We need a fixed tube that leads a robot's cables up through its turning base joint and keeps the joint's grease away from them. 400 a year.

Heights are from the underside of the base deck. The deck has a 58 mm bore, 26.4 long, which opens above into a wider recess. The tube stands in that bore and must not leak or work loose. From 28 to 130 mm up it stands in a 66 bore, in which a gear sleeve turns from 41 upward. A rotary seal for a 60 mm shaft sits from 142.5 to 150.5, and above it the turret has a 62 bore. The turret turns 165 degrees each way at up to 160 degrees/s.

A 36 mm cable bundle passes through and twists. Each mouth gets a plastic bush that takes 2 mm all round; keep at least 45 mm clear inside it.

The seal sets the outside at 60 mm, and the surface under its lip has to be hard-wearing and smooth. I turn the tube from C45 steel. Normalised, that has under 20 HRC, and a seal's lip wants at least 45, so I harden the tube by induction where the seal runs and then grind it there. Rubbing speed is only 2.8 rad/s × 30 mm = 0.08 m/s, so the steel needs no coating there.

The lower 26.4 mm is turned down to 58.09, which is 0.09 over the deck's bore. This press fit holds the tube and shuts the grease in without screws or sealant. The step up to 60 stops on the floor of the recess and sets the height.

A 52 bore leaves 48 inside the bushes, 6 mm all round the bundle. The wall is 4 mm, with 3 at the seat and 2 at the top end. Outside, 3 mm remain to the turning sleeve and 1 to the turret's bore. The tube is 152 long, so it ends 1.5 mm beyond the seal. The bottom end has a 0.5 mm lead-in, which is enough for pressing in but would not be for the seal. Its free lip is over 1 mm smaller than the 60 mm shaft, so it would meet such a top end, 59 across, as the turret is lowered over the tube, and could fold back or be cut; grease would then reach the cables. So the top end has a chamfer from 60 down to 56 across, 4 mm long, with its edges rounded by 0.5. It starts 148 up, 2 mm above where the lip runs.

The model, in FreeCAD:

```python
"""J1 cable tube, upright along z; z = 0 lies 116 below the underside of the base deck."""

import FreeCAD as App
import Part
from FreeCAD import Vector

PRESS = 0.0015  # a pressed tube is this share of its diameter over its bore
LEAD_IN = 0.5  # chamfer on seats and spigots
SEAL_LEAD_IN = (2, 4, 0.5)  # slim chamfer that a seal's lip slides on over: off the radius, length, rounding of its edges
CORD, RING_DEPTH = 2, 0.78  # O-rings; their steps, in cords
J1_Z = 144
DECK_T = 28
J1_TUBE = (60, 58, 52, J1_Z - DECK_T, 268)  # outside, seat, bore, from, to


def turned(profile):
    """A body of revolution about z from (radius, z) corners."""
    points = [Vector(r, 0, z) for r, z in profile]
    face = Part.Face(Part.makePolygon(points + points[:1]))
    return face.revolve(Vector(0, 0, 0), Vector(0, 0, 1), 360)


d, seat, bore, z0, z1 = J1_TUBE
shoulder = J1_Z - RING_DEPTH * CORD
end = round(seat * (1 + PRESS), 2)
inward, length, rounding = SEAL_LEAD_IN

piece = turned([
    (end / 2 - LEAD_IN, z0),
    (end / 2, z0 + LEAD_IN),
    (end / 2, shoulder),
    (d / 2, shoulder),
    (d / 2, z1 - length),
    (d / 2 - inward, z1),
    (bore / 2, z1),
    (bore / 2, z0),
])

# the seal's chamfer
slim = [
    e for e in piece.Edges
    if isinstance(e.Curve, Part.Circle)
    and e.CenterOfMass.z > z1 - length - 0.1
    and e.Curve.Radius > bore / 2 + 0.1
]
result = piece.makeFillet(rounding, slim)
Part.show(result)
```
